An extruded beam's open end must be sealed against a flat cover, with up to 0.8 bar of vacuum inside. Taking x from the centre line and z from the underside, the end face is 130 x 56 mm and its walls are 2 mm thick. Top slots centred at x = ±49 are 17 mm wide and 8 mm deep; side slots centred at z = 25.5 are 15 mm wide and 6 mm deep. M5 screws pass at x = ±59, z = 8.5 and 43.5. Feet on the cover bear on the beam in the corners outside the screws' centres and hold a gap of 1.5 mm. The cover's pilot enters the beam and fills x = ±53.5, z = 11 to 45, with 3 mm corner radii. One is needed for each of 400 grippers a year.

The feet fix the gap, so the sheet's thickness sets the squeeze: 2 mm of NBR, 50 Shore A, in 1.5 mm gives 25%. Laser cutting suits 400 a year and needs no die.

The seal must run on walls only 2 mm wide. I therefore keep the outer edge just 0.2 mm inside the beam's outline and the top slots, which leaves 1.8 mm of rubber on the roof and floor walls. At the side slots the edge follows the slot's bottom.

Inside, the ring reaches to within 0.2 mm of the pilot. Over most of its length it is then much wider than the walls and easy to handle, though only 2.6 mm remain under the top slots. The pilot locates it. At the corners it passes 0.3 mm inside the feet, and 5.5 mm cut-outs clear the screws, so the sheet lies clear of the faces that set the gap.

The part in OpenSCAD (millimetres):

```openscad
// Far gasket, drawn lying flat: y is the height above the beam's underside, and z runs through the sheet.

$fn = 96;

GASKET_T = 2;
GASKET_INSET = 0.2;
CUT_PLAY = 0.3;  // round what is cut from sheet
CLEAR_5 = 5.5;
BODY_W = 130;
BODY_H = 56;
WALL = 2;
SLOT_X = 49;
SLOT_W = 17;
SLOT_DEPTH = 8;
SIDE_Z = 25.5;
SIDE_W = 15;
SIDE_DEPTH = 6;
RIB_H = 10;
CORNER_X = 59;
CORNER_LOW = 8.5;
CORNER_HIGH = 43.5;
CORNER_BOSS = 4.5;
CORNER_SCREWS = [for (s = [-1, 1], z = [CORNER_LOW, CORNER_HIGH]) [s * CORNER_X, z]];
CAVITY_X = CORNER_X - CORNER_BOSS;
SLOT_UNDERSIDE = BODY_H - SLOT_DEPTH - WALL;
SLIDE_PLAY = 1;  // a side, round the milled pieces that slide into the raw extrusion, which may stray by 0.5
COVER_SLOT_R = 2.2;
PAD_R = 3;

function both_sides(half) =
    concat(half, [for (i = [len(half) - 1:-1:0]) [-half[i].x, half[i].y]]);

function arc(centre, r, from, to, steps = 24) =
    [for (i = [0:steps]) let (a = from + (to - from) * i / steps) centre + r * [cos(a), sin(a)]];

// A cover gasket's outline, which passes inside the feet, the corner screws and the slots.
module gasket_section() {
    side = BODY_W / 2 - GASKET_INSET;
    foot = CORNER_X - CUT_PLAY;
    low = CORNER_LOW + CUT_PLAY;
    high = CORNER_HIGH - CUT_PLAY;
    slot = SLOT_X - SLOT_W / 2 - GASKET_INSET;
    slot_floor = BODY_H - SLOT_DEPTH - GASKET_INSET;
    notch_x = BODY_W / 2 - SIDE_DEPTH;
    notch = [
        [side, SIDE_Z - SIDE_W / 2],
        [notch_x, SIDE_Z - SIDE_W / 2],
        [notch_x, SIDE_Z + SIDE_W / 2],
        [side, SIDE_Z + SIDE_W / 2]
    ];
    difference() {
        polygon(both_sides(concat(
            [[foot, GASKET_INSET], [foot, low], [side, low]],
            notch,
            [[side, high], [foot, high], [foot, slot_floor]],
            arc([slot + COVER_SLOT_R, slot_floor + COVER_SLOT_R], COVER_SLOT_R, 270, 180),
            [[slot, BODY_H - GASKET_INSET]]
        )));
        for (p = CORNER_SCREWS)
            translate(p) circle(d = CLEAR_5);
    }
}

module pad_section(grown = 0) {
    x = CAVITY_X - SLIDE_PLAY;
    bottom = RIB_H + SLIDE_PLAY;
    top = SLOT_UNDERSIDE - SLIDE_PLAY;
    offset(r = PAD_R + grown)
        offset(delta = -PAD_R)
            translate([-x, bottom]) square([2 * x, top - bottom]);
}

linear_extrude(height = GASKET_T)
    difference() {
        gasket_section();
        pad_section(grown = GASKET_INSET);
    }
```
